- Holds the output end of a 35:1 gearmotor in 0.16 l of oil. Datum: output axis, nose at z 0, rear negative, y up.
- Stands on a plate at y −70 with M8 threads at x ±57, z −18 and −122.
- Output shaft: two 47 mm taper-bearing cups, backs at z −28.25 and −41; 49.5 mm circlip groove between, rear edge −35.5; seal 52 × 7, rear face −12.5.
- Angle sensor 68 mm across, sunk 5 mm into the nose, M3 screws at x ±30.5, cable downward.
- Countershaft at (27.9, −25.1): needle cup 19 × 12, rear face −54; thrust disc 16 × 2, rear face −41.
- Wheels: 61.8 mm on the output, z −87 to −57; 67.6 mm on the countershaft, z −101 to −89.
- Cover at z −100: 5 mm dowels (47, 38), (−22, −62); M5 threads (±28, 49), (58, 14), (−58, −14), (±60, −52), (−7, −61).
- Crank load: 3 kN, 75 mm before the nose.
- 144 yearly.

At 144 a year a sand casting in A356 gives the closed, ribbed shape without a die. It is cast nose up round a core, with 1.2° of draft outside, 2 mm of stock on nose and joint, and 4 mm under the feet.

One straight 47 mm bore takes both bearing cups, so they can be bored in line; a circlip groove divides it. Ribs and two legs tie the nose to the front wall and feet, because the crank pulls far in front. An upward 3 kN loads the front pair of foot screws with 3 × 197 / 104 = 5.7 kN. The feet are 9 mm thick under the screws.

The cover's screws enter from the front through 9.5 mm bores and clamp 11 mm of wall. A round pocket at the joint clears the large wheel.

Two M10 × 1 ports serve the oil: one at its level for filling, one low for draining. A small groove behind the sensor drains what the seal lets by.

The model, in build123d:

```python
"""Gear case. One straight bore carries both cups of the output shaft."""

import math
from functools import cache
from build123d import *

SHAFT_H = 70
DRAFT = 1.2
STOCK = 2
UNDER_STOCK = 4
BLEND = 2
CASE_HALF, CASE_TOP = 68, 63
CASE_KNEE, CASE_SHOULDER = 20, (60, 43)
CASE_FRONT_Z = -50
CASE_FLOOR_Z = -57
JOINT_Z = -100
NOSE_D, RIB_W, RIB_Z, RIB_REACH, LEG_X = 81, 17, -16, 48, (37, 45)
FOOT_X, FOOT_T, FOOT_INNER, FOOT_ENDS, FOOT_HOLES_Z, FOOT_SPOT = 57, 9, 49, (-4, -134), (-18, -122), 17
FOOT_CAST = (12.5, 10.5)  # how high the front and rear feet are at their roots
COVER_SCREWS = ((28, 49), (-28, 49), (58, 14), (-58, -14), (60, -52), (-60, -52), (-7, -61))
COVER_SCREW_Z, COVER_SCREW_BORE = -89, 9.5
DOWELS, DOWEL_DEPTHS, DOWEL_HOLES = ((47, 38), (-22, -62)), (7, 6), (4.98, 5.03)  # in the case and in the cover
GEAR_ROOM = ((6, -62), (22, -62), (42, -54), (54, -44), (60, -30), (61, -1), (50, 8), (50, 23), (36, 39), (22, 42), (17, 55), (0, 57), (-17, 55), (-22, 41), (-34, 41), (-43, 46),
             (-55, 39), (-61, 20), (-61, -1), (-50, -8), (-50, -20), (-61, -27), (-61, -37), (-42, -53), (1, -53))
WHEEL_POCKET = (69, -87.5, -102.5)  # milled round the first wheel, into case and cover, so that the joint keeps 5.5 of land
OIL_PLUGS = ((55.5, -11.5), (13, -55.5))
PLUG_PORT = 13
SCREW_PLUG_TAPER_D = 10  # thread's major diameter, midway along
PLUG_BOSS_D, PLUG_BOSS_Z = 20, -60  # inside the case, behind each plug
FLOOR_POCKETS, FLOOR_POCKET_Z = (66, 22), -54.5  # milled into the case's floor, round the output wheel and the counter pinion
POT_D = 68
POT_DEPTH = 5
POT_SCREWS = ((30.5, 0), (-30.5, 0))
POT_THREAD = 6
POT_NOTCH = 8
WEEP = (3, 1)  # a groove behind the potentiometer, which drains what the seal lets by: width and depth
CENTRES, COUNTER_ANGLE = 37.5, -42
COUNTER = (CENTRES * math.cos(math.radians(COUNTER_ANGLE)), CENTRES * math.sin(math.radians(COUNTER_ANGLE)))
TAPER_OD = 47
TAPER_T = 15
CUP_SPACER = (41, 46.8, 5.5)
WHEEL_CONE_Z = -56  # the back of the rear cone, on which the output wheel bears
NEEDLE_BEARING_OD = 19  # outside diameter, once pressed in
NEEDLE_BEARING_L = 12  # width
NEEDLE_BEARING_Z = -54  # the rear face of this HK1312, on the countershaft
THRUST_DISC, THRUST_DISC_PLAY = (4, 16, 2, -41), 0.2  # before the countershaft's end: oil hole, outside, thickness, rear face
OUTPUT_SEAL = (32, 52, 7, -12.5)
CIRCLIPS = {  # seat, groove, its width and rear edge, the ring's thickness and lugs
    "Bore": (TAPER_OD, 49.5, 1.85, WHEEL_CONE_Z + TAPER_T + CUP_SPACER[2], 1.75, 6.4), "Shield": (35, 37, 1.6, -253, 1.5, 5.4),
    "Rotor": (15, 14.3, 1.1, -265.1, 1, 3.6), "Fan": (14, 13.4, 1.1, -321.1, 1, 3.5),
}
PRESS = 0.02
PITCH = {2.5: 0.45, 3: 0.5, 4: 0.7, 5: 0.8, 6: 1, 8: 1.25, 10: 1.5, 12: 1.75, 16: 1.5}
TAP_DRILL = {2.5: 2.05, 3: 2.5, 4: 3.3, 5: 4.2, 6: 5, 8: 6.8, 10: 8.5, 12: 10.2, 16: 14.5}
CLEAR = {2.5: 2.7, 3: 3.4, 4: 4.5, 5: 5.5, 6: 6.6, 8: 9, 10: 11}
LOW, HIGH = (Align.CENTER, Align.CENTER, Align.MIN), (Align.CENTER, Align.CENTER, Align.MAX)


def facing(origin, way):
    """A place whose Z points along way."""
    return Location(Plane(origin, z_dir=way))


def turned(half_section):
    """A solid of revolution about Z from (radius, z) corners."""
    with BuildPart() as part:
        with BuildSketch(Plane.XZ):
            Polygon(*half_section, align=None)
        revolve(axis=Axis.Z)
    return part.part


def blind_hole(d, depth):
    """A drilled hole down from z = 0, with the drill's point."""
    return turned([(0, 0), (d / 2, 0), (d / 2, -depth), (0, -depth - 0.3 * d)])


def tapped_hole(d, depth):
    """A blind thread down from z = 0; the tap drill goes three pitches further."""
    core, drilled = TAP_DRILL[d] / 2, depth + 3 * PITCH[d]
    return turned([(0, 0), (d / 2, 0), (d / 2, -depth), (core, -depth), (core, -drilled), (0, -drilled - 0.6 * core)])


def seat(d, depth, lead=0.5):
    """A bore down from z = 0 with a lead-in."""
    return turned([(0, 0), (d / 2 + lead, 0), (d / 2, -lead), (d / 2, -depth), (0, -depth)])


def edges_at(part, z):
    """The edges that lie level at a height."""
    return part.edges().filter_by(Plane.XY).filter_by_position(Axis.Z, z - 0.01, z + 0.01)


def clip_groove(name):
    """What a circlip's groove takes from its shaft or bore."""
    d, groove, width, rear, *_ = CIRCLIPS[name]
    open_to = d / 2 + math.copysign(1, d - groove)
    return turned([(groove / 2, rear), (open_to, rear), (open_to, rear + width), (groove / 2, rear + width)])


def case_outline(bottom):
    x, y = CASE_SHOULDER
    with BuildSketch() as outline:
        with BuildLine():
            Polyline((-x, y), (-CASE_HALF, CASE_KNEE), (-CASE_HALF, -bottom), (CASE_HALF, -bottom), (CASE_HALF, CASE_KNEE), (x, y))
            ThreePointArc((x, y), (0, CASE_TOP), (-x, y))
        make_face()
        fillet(outline.vertices().filter_by_position(Axis.Y, 0, CASE_TOP), 14)
    return outline.sketch


@cache
def gear_room():
    """The opening of the case at the joint, with bosses for the screws and dowels."""
    with BuildSketch() as room:
        Polygon(*GEAR_ROOM, align=None)
        fillet(room.vertices(), 4.5)
    return room.sketch


@cache
def gear_case_hollow():
    """The gear room and the rough bore of the nose, as the core leaves them."""
    rear, front, step = TAPER_OD / 2 - STOCK, OUTPUT_SEAL[1] / 2 - STOCK, OUTPUT_SEAL[3] + STOCK
    with BuildPart() as hollow:
        extrude(Plane.XY.offset(CASE_FLOOR_Z) * offset(gear_room(), -1, mode=Mode.PRIVATE), JOINT_Z - STOCK - CASE_FLOOR_Z, taper=-DRAFT)
        fillet(hollow.edges().group_by(Axis.Z)[-1], 3)
        with Locations(*[(*at, PLUG_BOSS_Z) for at in OIL_PLUGS]):
            Cone(PLUG_BOSS_D / 2, PLUG_BOSS_D / 2 + 1, CASE_FLOOR_Z - PLUG_BOSS_Z, align=LOW, mode=Mode.SUBTRACT)
        add(turned([(0, CASE_FLOOR_Z - 1), (rear, CASE_FLOOR_Z - 1), (rear, step), (front, step + STOCK), (front, STOCK), (0, STOCK)]))
    return hollow.part


@cache
def gear_case_form():
    """The casting's outside, parted at the joint, with stock on the joint, the nose and under the feet."""
    parting, under = JOINT_Z - STOCK, SHAFT_H + UNDER_STOCK
    with BuildPart() as casting:
        extrude(Plane.XY.offset(parting) * case_outline(under), CASE_FRONT_Z - parting, taper=DRAFT)
        fillet([edge for edge in casting.edges().group_by(Axis.Z)[-1] if edge.center().Y > -SHAFT_H], 2)
        for inner, top, end in zip((LEG_X[0] - 2, FOOT_INNER - 2.5), FOOT_CAST, FOOT_ENDS):
            with BuildSketch(Plane.XY.offset(parting)):  # a pair of feet
                with Locations(*[(side * (inner + CASE_HALF) / 2, -under) for side in (-1, 1)]):
                    Rectangle(CASE_HALF - inner, under - SHAFT_H + top, align=(Align.CENTER, Align.MIN))
            extrude(amount=end - parting, taper=DRAFT)
        with BuildSketch(Plane.XY.offset(CASE_FRONT_Z)) as ribs:
            Circle(NOSE_D / 2 - 3)
            Rectangle(2 * RIB_REACH + 1, RIB_W)
            Rectangle(RIB_W, 2 * RIB_REACH + 2)
            Rectangle(sum(LEG_X), 27, align=(Align.CENTER, Align.MAX))
            with Locations((-sum(LEG_X) / 2, 0), (sum(LEG_X) / 2, 0)):
                Rectangle(LEG_X[1] - LEG_X[0], SHAFT_H - 5, align=(Align.CENTER, Align.MAX))
            fillet(ribs.vertices().filter_by_position(Axis.Y, -RIB_W, CASE_TOP).filter_by(lambda corner: math.hypot(corner.X, corner.Y) > NOSE_D / 2), 1.5)
        extrude(amount=RIB_Z - CASE_FRONT_Z, taper=DRAFT)
        with BuildSketch(Plane.XY.offset(CASE_FRONT_Z)):  # the web between the legs, over the countershaft
            Polygon((-LEG_X[0] - 2, 0), (-LEG_X[0] - 2, -40), (-12, -46), (LEG_X[0] + 2, -46), (LEG_X[0] + 2, 0), align=None)
        extrude(amount=RIB_Z - 6 - CASE_FRONT_Z, taper=DRAFT)
        with BuildSketch(Plane.XY.offset(CASE_FRONT_Z)):
            Circle(NOSE_D / 2)
        extrude(amount=STOCK - CASE_FRONT_Z, taper=DRAFT)
        roots = [edge for edge in edges_at(casting, CASE_FRONT_Z) if edge.center().Y > -NOSE_D / 2 and math.hypot(edge.center().X, edge.center().Y) < FOOT_X]
        fillet(roots + list(casting.edges().filter_by(GeomType.PARABOLA).filter_by_position(Axis.Y, 0, CASE_TOP)), BLEND)
    return casting.part


def rear_feet():
    with BuildSketch() as feet:
        with Locations(*[(side * (FOOT_INNER + 11), -SHAFT_H) for side in (-1, 1)]):
            Rectangle(22, FOOT_CAST[1], align=(Align.CENTER, Align.MIN))
    return feet.sketch


(_, seal, _, seal_z), (_, disc, disc_t, disc_z) = OUTPUT_SEAL, THRUST_DISC
with BuildPart() as case:
    add(gear_case_form())
    add(gear_case_hollow(), mode=Mode.SUBTRACT)
    split(bisect_by=Plane.XZ.offset(SHAFT_H), keep=Keep.BOTTOM)
    split(bisect_by=Plane.XY, keep=Keep.BOTTOM)
    with BuildSketch(Plane.XY.offset(JOINT_Z)):  # the joint is milled round the rear feet
        Rectangle(3 * CASE_HALF, 3 * CASE_HALF)
        add(rear_feet(), mode=Mode.SUBTRACT)
    extrude(amount=FOOT_ENDS[1] - JOINT_Z, mode=Mode.SUBTRACT)
    with Locations(*[facing((x, FOOT_T - SHAFT_H, z), (0, 1, 0)) for x in (-FOOT_X, FOOT_X) for z in FOOT_HOLES_Z]):
        Cylinder(FOOT_SPOT / 2, 4, align=LOW, mode=Mode.SUBTRACT)
        Cylinder(CLEAR[8] / 2, FOOT_T, align=HIGH, mode=Mode.SUBTRACT)
    add(seat(POT_D, POT_DEPTH), mode=Mode.SUBTRACT)
    with Locations((0, 0, -POT_DEPTH)):
        add(seat(seal, -POT_DEPTH - seal_z), mode=Mode.SUBTRACT)
    for d, at in zip(FLOOR_POCKETS, ((0, 0), COUNTER)):
        with Locations((*at, FLOOR_POCKET_Z)):
            Cylinder(d / 2, FLOOR_POCKET_Z - PLUG_BOSS_Z, align=HIGH, mode=Mode.SUBTRACT)
    with Locations((0, 0, seal_z), facing((0, 0, FLOOR_POCKET_Z), (0, 0, -1))):
        add(seat(TAPER_OD - PRESS, seal_z - FLOOR_POCKET_Z - 1), mode=Mode.SUBTRACT)
    add(clip_groove("Bore"), mode=Mode.SUBTRACT)
    with Locations((0, -POT_D / 2, 0)):  # the potentiometer's cable leaves here
        Box(POT_NOTCH, 16, POT_DEPTH, align=HIGH, mode=Mode.SUBTRACT)
        Box(WEEP[0], POT_D - seal + WEEP[0], POT_DEPTH + WEEP[1], align=HIGH, mode=Mode.SUBTRACT)
    with Locations(*[(*at, -POT_DEPTH) for at in POT_SCREWS]):
        add(tapped_hole(3, POT_THREAD), mode=Mode.SUBTRACT)
    with Locations(facing((*COUNTER, FLOOR_POCKET_Z), (0, 0, -1))):
        add(seat(NEEDLE_BEARING_OD - PRESS, NEEDLE_BEARING_Z + NEEDLE_BEARING_L - FLOOR_POCKET_Z), mode=Mode.SUBTRACT)
        Cylinder((disc + THRUST_DISC_PLAY) / 2, disc_z + disc_t - FLOOR_POCKET_Z, align=HIGH, mode=Mode.SUBTRACT)
    with Locations((*COUNTER, JOINT_Z)):
        Cylinder(WHEEL_POCKET[0] / 2, WHEEL_POCKET[1] - JOINT_Z, align=LOW, mode=Mode.SUBTRACT)
    with Locations(*[(*at, CASE_FRONT_Z) for at in OIL_PLUGS]):
        add(seat(SCREW_PLUG_TAPER_D, PLUG_PORT), mode=Mode.SUBTRACT)
    with Locations(*[(*at, COVER_SCREW_Z) for at in COVER_SCREWS]):
        Cylinder(COVER_SCREW_BORE / 2, CASE_FRONT_Z - COVER_SCREW_Z, align=LOW, mode=Mode.SUBTRACT)
        Cylinder(CLEAR[5] / 2, COVER_SCREW_Z - JOINT_Z, align=HIGH, mode=Mode.SUBTRACT)
    with Locations(*[facing((*at, JOINT_Z), (0, 0, -1)) for at in DOWELS]):
        add(blind_hole(DOWEL_HOLES[0], DOWEL_DEPTHS[0]), mode=Mode.SUBTRACT)

result = case.part
```
